- Carries the pusher motor in the end of a drone's tail cone, and guides cooling air through it.
- Datum: the cone's end face, 54 mm outside and 51.5 inside; the cone widens forward.
- Motor: 42 mm in diameter, reaching about 40.5 forward from its mounting face. The base has M3 threads in a cross, 19 and 25 mm apart, four air windows of 9 mm at ±10, ±10, and a 5 mm shaft with a 9 mm collar pointing aft.
- Three leads of 2.3 mm leave the base at the top and run forward; they must not touch the turning bell.
- Three M2.5 screws come in through the cone, 4.5 mm ahead of its end, at 60 degrees to each side of the top and at the bottom.
- A propeller plate turns 4 mm behind the datum.
- Loads: about 40 N forward, 1.1 N m, motor heat.
- 150 a year.

Motor heat and thrust together rule out plastic, so I turn it from 6061-T6 in one piece, then mill the openings and anodise it.

A 54 mm rim, 1 mm thick, bears on the cone's end and takes the thrust directly. The 51.3 mm cup ahead of it, inside the cone, centres the piece. The radial screws then carry only torque: 1.1 / (3 x 0.0257) = 14 N each.

The motor bolts to a 3 mm plate with countersunk screws, as the propeller plate turns just 3 mm behind it. Four 9 mm vents match the motor's windows. They total 254 mm²; the gap behind offers about 480, so it doesn't throttle the air.

A shroud with a 43.6 mm bore and a 1 mm wall reaches 47 mm forward and covers the whole motor. It leaves 0.8 mm round the bell and forces air through the windings. The leads come out by a window, 12 x 10 mm, at the top, and lie outside the shroud.

CAD program (FreeCAD, mm):

```python
"""Firewall. A cup in the tail cone's end. The motor hangs in its shroud, which leads the cooling air through it and keeps the leads off its bell.

z = 0 is the rim's rear face, 1 mm behind the cone's end; z points aft and x up.
"""

import FreeCAD as App
import Part
from FreeCAD import Vector

Z = Vector(0, 0, 1)
TAIL_END = 1117
M3_CLEAR = 3.4
PUSHER_HOLES = (19, 25)
FIREWALL_AT, FIREWALL_T, FIREWALL_L, FIREWALL_D, FIREWALL_SCREW_Z = 1118, 3, 9, 51.3, -5.5  # the cooling air leaves between it and the propeller plate
FIREWALL_CHAMFER = 0.3  # on the rim's open edge
SHROUD_D, SHROUD_BORE, SHROUD_L = 45.6, 43.6, 47


def four(x, y, middle=0):
    return [(middle + i * x, j * y) for i in (-1, 1) for j in (1, -1)]


def hole(at, way, d, depth):
    return Part.makeCylinder(d / 2, depth, at, way)


def turned(profile):
    """Revolves (radius, z) corners about z."""
    points = [Vector(x, 0, z) for x, z in profile]
    face = Part.Face(Part.makePolygon(points + points[:1]))
    return face.revolve(Vector(0, 0, 0), Z, 360)


COUNTERSINK = 6.8
PUSHER_SCREWS = [(x, y) for a, b in ((PUSHER_HOLES[0] / 2, 0), (0, PUSHER_HOLES[1] / 2)) for x, y in ((a, b), (-a, -b))]
FIREWALL_VENTS, FIREWALL_VENT_D, FIREWALL_HOLE, FIREWALL_RIM = four(10, 10), 9, 10, 54  # the vents lie over the windows in the motor's base
FIREWALL_SCREWS = [App.Rotation(Z, turn).multVec(Vector(FIREWALL_RIM / 2 + 0.05, 0, FIREWALL_SCREW_Z)) for turn in (60, -60, 180)]
LEAD_NOTCH = (12, 13)

rim_r, r, middle, rim = FIREWALL_RIM / 2, FIREWALL_D / 2, FIREWALL_HOLE / 2, TAIL_END - FIREWALL_AT
part = turned([(middle, 0), (rim_r - FIREWALL_CHAMFER, 0), (rim_r, -FIREWALL_CHAMFER), (rim_r, rim), (r, rim), (r, -FIREWALL_L + 0.5), (r - 0.5, -FIREWALL_L), (SHROUD_D / 2, -FIREWALL_L),
               (SHROUD_D / 2, -SHROUD_L + 0.3), (SHROUD_D / 2 - 0.3, -SHROUD_L), (SHROUD_BORE / 2, -SHROUD_L), (SHROUD_BORE / 2, -FIREWALL_T), (middle, -FIREWALL_T)])

for x, y in PUSHER_SCREWS:
    at = Vector(x, y, 0)
    part = part.cut(hole(at, -Z, M3_CLEAR, 4))
    part = part.cut(Part.makeCone(COUNTERSINK / 2, M3_CLEAR / 2, (COUNTERSINK - M3_CLEAR) / 2, at, -Z))
for x, y in FIREWALL_VENTS:
    part = part.cut(hole(Vector(x, y, 0), -Z, FIREWALL_VENT_D, 4))

width, reach = LEAD_NOTCH
lead_window = Part.makeBox(30, width, reach - FIREWALL_T, Vector(0, -width / 2, -reach))
lead_window = lead_window.makeFillet(2.5, [e for e in lead_window.Edges if e.BoundBox.XLength > 1])
part = part.cut(lead_window)

for screw in FIREWALL_SCREWS:
    part = part.cut(hole(screw, Vector(-screw.x, -screw.y, 0), 2.5, 7))

result = part.removeSplitter()
Part.show(result)
```
